- Job: lets one hand carry a live trap with an animal in it, and folds flat on the roof to either side.
- Datum: the middle of the pivot axis, which lies 1.5 mm above the roof.
- It pivots in two sheet eyes, 3.3 mm in bore and 10 mm wide, centred 44 mm each side of the datum. The eyes are curled shut after the handle is laid in.
- Load: 80 N upward, possibly all at the middle of the grip.
- Must take a gloved hand.
- Used outdoors, often wet.
- 30,000 a year.

The worst case is the whole 80 N at the middle of the grip. Across 108 mm that gives 80 × 108/4 = 2,160 N mm, or 815 MPa in 3 mm wire. Mild steel would stay bent, so the handle is spring steel wire, bent on a wire former and zinc plated.

The grip is 105 mm wide inside and stands 34 mm above the pivot axis, which leaves room for gloved fingers.

The ends turn inward through the eyes and run 2 mm past them, so the handle can't slip out sideways. The bends have a 4.5 mm radius on the axis and finish 0.5 mm outside the eyes, so only straight wire turns in the bores. The tips are chamfered.

The part in CadQuery (millimetres):

```python
"""Handle."""

import cadquery as cq

WIRE_CHAMFER = 0.4
HANDLE_D = 3
HANDLE_R = 4.5
HANDLE_L = 108
HANDLE_H = 34
HANDLE_END = 17

d = HANDLE_D
radius = HANDLE_R
chamfer_size = WIRE_CHAMFER

path = (
    cq.Workplane("XY")
    .moveTo(0, HANDLE_END - HANDLE_L / 2)
    .lineTo(0, radius - HANDLE_L / 2)
    .tangentArcPoint((radius, -radius))
    .lineTo(HANDLE_H - radius, -HANDLE_L / 2)
    .tangentArcPoint((radius, radius))
    .lineTo(HANDLE_H, HANDLE_L / 2 - radius)
    .tangentArcPoint((-radius, radius))
    .lineTo(radius, HANDLE_L / 2)
    .tangentArcPoint((-radius, -radius))
    .lineTo(0, HANDLE_L / 2 - HANDLE_END)
)

result = (
    cq.Workplane("XZ", origin=(0, HANDLE_END - HANDLE_L / 2, 0))
    .circle(d / 2)
    .sweep(path)
    .faces("%PLANE")
    .edges()
    .chamfer(chamfer_size)
)
```
